- Carries a lithium pack inside a drone's aluminium boom tube, and slides in and out with it.
- Datum: middle of the tube's floor.
- Tube inside: 37 mm wide, 47 mm high, corners of 3.5 mm radius.
- Pack: 33 mm wide, 41 mm high, 388 mm long, 1.17 kg, with its long edges rounded to 4 mm. It may swell 1.6 mm in width, and is stuck down with 0.5 mm foam tape.
- Fixed stops at both ends are 402 mm apart. Between them also go two end caps, bonded into the tray, and their foam pads.
- Motor leads 3.6 mm thick lie between the pack and the tube's roof.
- The pack is at up to 52 V and must be kept off the metal.
- Load: 46 N at 4 g, spread along the pack.
- Two per aircraft, 300 a year.

The room left over decides the walls. In height, 47 less pack, leads and tape leaves 1.9 mm for the floor. In width, 37 less the swollen pack leaves 2.4 mm for two walls. A wall of 1 mm fits both, with 0.9 mm of air over the leads and 0.2 mm at each side for sliding.

The section is the same from end to end, so it is an extruded profile, sawn to 400 mm, ± 0.5 mm. ASA insulates, slides on aluminium and bonds to the caps.

The full 402 mm between the stops leaves no room for the saw's tolerance or for heat. ASA grows by some 70 millionths per kelvin more than the aluminium tube: 402 x 0.00007 x 40 = 1.1 mm when both are 40 K warmer, and a tray of that length then jams between the stops. At 400 mm the gap is still 2 - 0.5 - 1.1 = 0.4 mm in that heat, and up to 2 + 0.5 + 1.1 = 3.6 mm when both are 40 K colder. Each end pad is squeezed 1 mm more than in a full-length tray, and a strip of soft open-cell foam 4 mm thick outside the front cap takes up the play; one of 3 mm would hang loose in the cold. The strip is asked of the caps' designer. It must not go at the rear: the rear cap carries the pack's plug, and has to lie against its stop for the plug to sit fully in its socket.

The lower corners are bevelled by 3.3 mm to clear the tube's radii, so the tray lies flat on the floor. It bears the pack along its whole length, and the 46 N hardly loads it.

The sides rise 24 mm, more than half of the pack's height. That keeps the whole pack away from the tube's walls, and leaves the top open for the leads.

CAD program (CadQuery, mm):

```python
"""Pack tray. Lies on the tube's floor; it bears the pack along its whole length and insulates it.

The tube's floor is at z = -53.5 and its middle line at x = 0; the tray runs from y = -297 to 103.
"""

import math
import cadquery as cq

BOOM_H = 50
BOOM_TOP = -5
BOOM_WALL = 1.5
BOOM_BOTTOM = BOOM_TOP - BOOM_H
ROTOR_Y = (-390, 655)
HEAD_NECK = 45
HEAD_SPIGOT = 46
BOOM_Y = (ROTOR_Y[0] + HEAD_NECK, ROTOR_Y[1] - HEAD_NECK)
BOOM_BOLT_Y = (111, 208)
CLAMP = (36, 16, BOOM_H - 2 * BOOM_WALL - 0.1)
PACK = (33, 388, 41)
PACK_ROOM = 1.6
PACK_TRAY = (1, 24, 3.3)
PACK_TRAY_GAP = 2  # to the front stop, for the saw's tolerance and for heat


def tan(degrees):
    return math.tan(math.radians(degrees))


def across(y):
    """The plane across the aircraft at y; its sketch has x and z, and it looks forward."""
    return cq.Workplane("XZ", origin=(0, y, 0))


BOOM_FLOOR = BOOM_BOTTOM + BOOM_WALL
CASSETTE_Y = (BOOM_Y[0] + HEAD_SPIGOT, BOOM_BOLT_Y[0] - CLAMP[1] / 2)


def pack_tray_line(inset=0.0):
    """Corners of the tray's outside in x and z, or of what lies so far inside it."""
    wall, height, corner = PACK_TRAY
    x, slant = (PACK[0] + PACK_ROOM) / 2 + wall, corner + inset * tan(22.5)
    half = [(x - slant, BOOM_FLOOR + inset), (x - inset, BOOM_FLOOR + slant), (x - inset, BOOM_FLOOR + height)]
    return [(-x, z) for x, z in half[::-1]] + half


PACK_TRAY_SECTION = pack_tray_line() + pack_tray_line(PACK_TRAY[0])[::-1]

result = (
    across(CASSETTE_Y[1])
    .polyline(PACK_TRAY_SECTION)
    .close()
    .extrude(CASSETTE_Y[1] - CASSETTE_Y[0] - PACK_TRAY_GAP)
)
```
